When parents reset the footrest of a growing child's chair, they draw the board forward out of its grooves. They need something to pull on under each end.

Sizes are from the midpoint between two pilot holes in the board's flat underside, 44 mm apart front to back, 2.8 mm wide and 18 mm deep.
- Upright: 17 mm outboard, and the piece must slide past it.
- A clamp block starts 43.6 mm behind.
- Board's front edge: 62 mm ahead, with a 42 mm corner radius.
- Pull: up to 150 N by one hand. It carries no weight.
- Bare shins and fingers touch it; food must not collect in it.
- Quantity: 10,000 a year.

At 10,000 a year a small two-plate mould is worthwhile, so this is a polypropylene block, 82 mm front to back, 106 mm across and 15 mm deep. It leaves 4 mm beside the upright and 2.6 mm before the clamp block.

It is hollow, with 3 mm walls, because a solid block would sink and cool slowly. The hollow opens toward the board, which closes it against food. The outer edges are rounded to 8 mm for shins, and the sides taper 2° to leave the mould.

Two bosses inside stand on the board and take the clamping, so the screws don't crush the shell. Each has a 4.5 mm hole and a countersink for a 4 × 30 wood screw, which goes 15 mm into the 18 mm pilot hole. The 150 N pull is shared by two screws in shear.

The block reaches 93 mm inboard of the screws, to give the hand a hold. One only 26 mm wide can't be pulled that hard: no finger fits into the 2.6 mm behind it, and a pinch of about 80 N on its smooth sides, at a friction of 0.4, holds only 2 × 0.4 × 80 = 64 N, 86 N too little. The clamp block ends 12 mm inboard of the screws, which leaves 93 - 12 = 81 mm of the rear side for four fingers to hook behind. That side stands almost straight for 7 mm under the board before it rounds, so the fingers push on it squarely. A narrow lip on the block's side would take less plastic, but food would collect in its corners. The board's underside is free there, and the same moulding, turned half round, serves the other end. The pull acts 53 mm inboard of the screws, and its twist adds 150 × 53 / 44 = 181 N across each screw. That brings each screw's shear from 75 N to about 200 N, which a 4 mm screw in plywood can take.

The part in FreeCAD (millimetres):

```python
"""Footrest support. A block under each end of the footrest, to draw it out by; the grooves carry the load.
Drawn upside down: the origin is midway between the pilot holes on the board's underside, +Z points down and +X inboard."""

import FreeCAD as App
import Part
from FreeCAD import Vector
from math import radians, tan

SUPPORT_L = 82
SUPPORT_W = 106
SUPPORT_X = 40  # its middle, so far inboard of the screws that four fingers can hook behind it
SUPPORT_H = 15
SUPPORT_R = 8
SUPPORT_SCREWS = (-22, 22)
SCREW_HOLE = 4.5
SCREW_HEAD = 8
WALL = 3
ROOT_R = 0.8
DRAFT = 1
SLOPE = tan(radians(DRAFT))


def support_body(inset=0):
    height = SUPPORT_H - inset
    radius = SUPPORT_R + WALL - inset

    # Rectangle through the centres of the corner arcs
    x = SUPPORT_W / 2 - SUPPORT_R - WALL
    y = SUPPORT_L / 2 - SUPPORT_R - WALL
    corners = [
        Vector(SUPPORT_X - x, -y, 0),
        Vector(SUPPORT_X + x, -y, 0),
        Vector(SUPPORT_X + x, y, 0),
        Vector(SUPPORT_X - x, y, 0),
    ]
    core = Part.makePolygon(corners + corners[:1])

    bottom = core.makeOffset2D(radius)
    top = core.makeOffset2D(radius - height * tan(radians(2 * DRAFT)))
    top = top.translated(Vector(0, 0, height))
    body = Part.makeLoft([bottom, top], True, True)

    rim = [e for e in body.Edges if e.BoundBox.ZMin > height - 0.1]
    return body.makeFillet(SUPPORT_R - inset, rim)


def screw_cones(radius):
    """A drafted cone on each screw, widening upwards from the given radius"""
    return [
        Part.makeCone(radius, radius + SUPPORT_H * SLOPE, SUPPORT_H, Vector(0, y, 0))
        for y in SUPPORT_SCREWS
    ]


def support_room():
    """The hollow against the footrest, less two screw bosses"""
    reach = SCREW_HOLE + 1
    boxes = [
        App.BoundBox(-reach, y - reach, SUPPORT_H / 2, reach, y + reach, SUPPORT_H)
        for y in SUPPORT_SCREWS
    ]
    room = support_body(WALL).cut(screw_cones(SCREW_HOLE))
    roots = [e for e in room.Edges if any(box.isInside(e.BoundBox) for box in boxes)]
    return room.makeFillet(ROOT_R, roots)


# 90 degree countersinks, as deep as their radius
countersinks = [
    Part.makeCone(0, SCREW_HEAD / 2, SCREW_HEAD / 2, Vector(0, y, SUPPORT_H - SCREW_HEAD / 2))
    for y in SUPPORT_SCREWS
]

result = (
    support_body()
    .cut(support_room())
    .cut(countersinks)
    .cut(screw_cones(SCREW_HOLE / 2))
)
Part.show(result)
```
